The tail of a robot mower's shell is open below its edge. Close it with a panel that also shows the safety signs. Heights are above the ground, widths from the middle.

- Shell: 3 mm thick. Its edge is at 145 mm out to 81 mm, falls to 109 mm at 106 mm and 107 mm at 138 mm, and ends at 86 mm at 158 mm.
- Inside the shell, four bosses end at height 158 mm, at 45 and 114 mm on both sides, about 11 mm ahead of the tail's outer face. They are holed for 2.9 mm screws, driven from below.
- A hand must pass beneath the panel's middle to a carrying grip.
- A 23 mm switch, 63 mm to the right at height 100 mm in the wall ahead, must stay in reach.
- Signs: three of 27 x 15 mm and four triangles of 14 x 13 mm, on flat ground.
- Sun, rain, knocks.
- 60,000 a year.

Since it faces the sun all season, the panel is ASA, injection moulded with a 3 mm wall.

Its visible part follows the tail, 0.2 mm inside the shell's surface and 0.5 mm below its edge, so a small mismatch doesn't show as a proud lip. Above that edge the wall steps inward and runs up behind the shell to 158 mm. The shell thus laps over it, and rain runs off outside.

Four ears, 12 mm wide and 2.4 mm thick, meet the shell's bosses there, and their screws are hidden from outside.

The lower edge is at 122 mm across the middle and drops to between 108 and 96 mm further out. That leaves room for the hand, and keeps most of the switch in view from behind.

The tail is slightly curved and leans, so the signs get seven flat, upright pads that stand about 1 mm proud. A slide in the mould forms them.

The model, in CadQuery:

```python
"""Rear panel."""

import math
import cadquery as cq

SIDES = (1, -1)
WALL = 2.4
SHELL_WALL = 3
DRAFT = 1
FAR = 450
SMALL = (2.3, 3.3, 6.4)
FENDER_CREASE = [(-148, 0, 163), (-148, 58, 163), (-146.5, 104, 164), (-140, 135, 167), (-128.5, 162, 170), (-106, 182.3, 168), (-80, 181.2, 197),
                 (-44, 180.5, 217.5), (0, 180.2, 226.5), (45, 180.5, 218.5), (84, 181.3, 193), (104, 182.2, 168), (104, 0, 168)]
FENDER_FOOT = [(-152, 0), (-152, 59), (-150.5, 106), (-143, 139), (-134, 167), (-122, 186), (-84, 186), (-44, 186), (0, 186), (46, 186), (86, 186), (108, 186), (108, 0)]
FENDER_END_Z = 86
TAIL_EDGE = [(0, 145), (81, 145), (106, 109), (138, 107), (158, 86)]
REAR_SCREWS, REAR_EAR_Z = [(-137, 45), (-133.5, 114)], 158
REAR_Z, REAR_HALF = (102, 155), 157
PLAQUES, PLAQUE, PLAQUE_X, PLAQUE_Z, TRIANGLES, TRIANGLE = (-33, 0, 33), (27, 15), -150, 124, [(124, 63), (120, 81)], (14, 13)


def slope(degrees):
    return math.tan(math.radians(degrees))


def both(points):
    """Each place on the left, and its twin on the right."""
    return [(p[0], side * p[1]) for p in points for side in SIDES]


def loop(half):
    """A whole ring from its left half."""
    return [cq.Vector(x, y) for x, y in half] + [cq.Vector(x, -y) for x, y in half[-2:0:-1]]


def runs(points, corners, pace):
    """Splines through a ring's points, from corner to corner."""
    n = len(points)
    stops = sorted({*corners, *(-k % n for k in corners)})
    edges = []
    for a, b in zip(stops, stops[1:] + [stops[0] + n]):
        steps = [0.0]
        for k in range(a, b):
            steps.append(steps[-1] + (pace[(k + 1) % n] - pace[k % n]).Length)
        through = [points[k % n] for k in range(a, b + 1)]
        edges.append(cq.Edge.makeLine(*through) if b - a == 1 else cq.Edge.makeSpline(through, parameters=steps))
    return cq.Wire.assembleEdges(edges)


def inset(points, by):
    """A level ring, moved inward."""
    moved = []
    for k, p in enumerate(points):
        a, b = [cq.Vector(d.y, -d.x).normalized() for d in (p - points[k - 1], points[(k + 1) % len(points)] - p)]
        moved.append(p + (a + b) * (by / (1 + a.dot(b))))
    return moved


def lengthwise(half, x0, x1):
    """A front view (y, z), given by its left half and drawn out along x."""
    points = [*half, *[(-y, z) for y, z in half[::-1]]]
    return cq.Workplane("YZ", origin=(x0, 0, 0)).polyline(points).close().extrude(x1 - x0)


def pad(plane, points, height, r, draft=DRAFT):
    """A block with round corners on a clockwise outline, widening as it rises from the plane."""
    ring = [cq.Vector(*p) for p in points]
    sketches = []
    for grow in (0, height * slope(draft)):
        outline = [(p.x, p.y) for p in inset(ring, -grow)]
        sketches.append(cq.Sketch().polygon([*outline, outline[0]]).vertices().fillet(r + grow))
    return plane.placeSketch(sketches[0], sketches[1].moved(cq.Location(cq.Vector(0, 0, height)))).loft(ruled=True)


def under_tail(gap=0):
    """All that lies under the top shell's rear edge."""
    half = [(FAR, 0), (FAR, FENDER_END_Z - gap), *[(y - 0.6 * gap, z - gap) for y, z in TAIL_EDGE[:0:-1]]]
    return lengthwise(half, -FAR, -60).edges("|X").filter(lambda e: abs(e.Center().y) < FAR - 1).fillet(8)


def rear_wall(inside):
    """The tail's wall, moved inward."""
    rings = []
    for z in (REAR_Z[0] - 28, REAR_Z[1] + 6 + inside):
        half = []
        for crease, foot in zip(FENDER_CREASE[:6], FENDER_FOOT):
            a, b = cq.Vector(*crease), cq.Vector(*foot, 60)
            p = a + (b - a) * ((a.z - z) / (a.z - 60))
            half.append((p.x, p.y))
        ring = inset(loop(half + [(-60, 184), (-60, 0)]), inside)
        rings.append([cq.Vector(p.x, p.y, z) for p in ring])
    return cq.Workplane(obj=cq.Solid.makeLoft([runs(ring, [5, 6], rings[1]) for ring in rings], True))


def rear_panel_outside():
    outside = rear_wall(SHELL_WALL + 0.5).union(rear_wall(0.2).intersect(under_tail(0.5)))
    w, h = PLAQUE
    outlines = [[(y - w / 2, PLAQUE_Z), (y - w / 2, PLAQUE_Z + h), (y + w / 2, PLAQUE_Z + h), (y + w / 2, PLAQUE_Z)] for y in PLAQUES]
    w, h = TRIANGLE
    outlines += [[(y - w / 2, z), (y, z + h), (y + w / 2, z)] for z, y in both(TRIANGLES)]
    for outline in outlines:
        outside = outside.union(pad(cq.Workplane("YZ", origin=(PLAQUE_X, 0, 0)), outline, 3, 1, draft=5))
    ends = [(REAR_HALF + REAR_EAR_Z * slope(0.6), 0), (REAR_HALF, REAR_EAR_Z)]
    return outside.intersect(lengthwise(ends, -FAR, -100))


def rear_ear(x, y):
    outline = [(-160, y - 6), (-160, y + 6), (x + 5, y + 6), (x + 5, y - 6)]
    ear = pad(cq.Workplane("XY", origin=(0, 0, REAR_EAR_Z - WALL)), outline, WALL + 1, 3)
    return ear.cut(cq.Workplane("XY", origin=(x, y, REAR_EAR_Z - 4)).circle(SMALL[1] / 2).extrude(6))


def rear_panel_inside():
    z = REAR_Z[0]
    edge = [(FAR, z - 6), (141, z - 6), (132, z), (104, z + 1), (71, z + 6), (58, z + 20)]
    inside = rear_wall(2 * SHELL_WALL + 0.5).union(rear_wall(SHELL_WALL + 0.2).intersect(under_tail(SHELL_WALL + 0.8)))
    for x, y in both(REAR_SCREWS):
        inside = inside.cut(rear_ear(x, y))
    return inside.union(lengthwise([(FAR, 0), *edge], -FAR, FAR))


result = rear_panel_outside().cut(rear_panel_inside()).solids().combine()
```
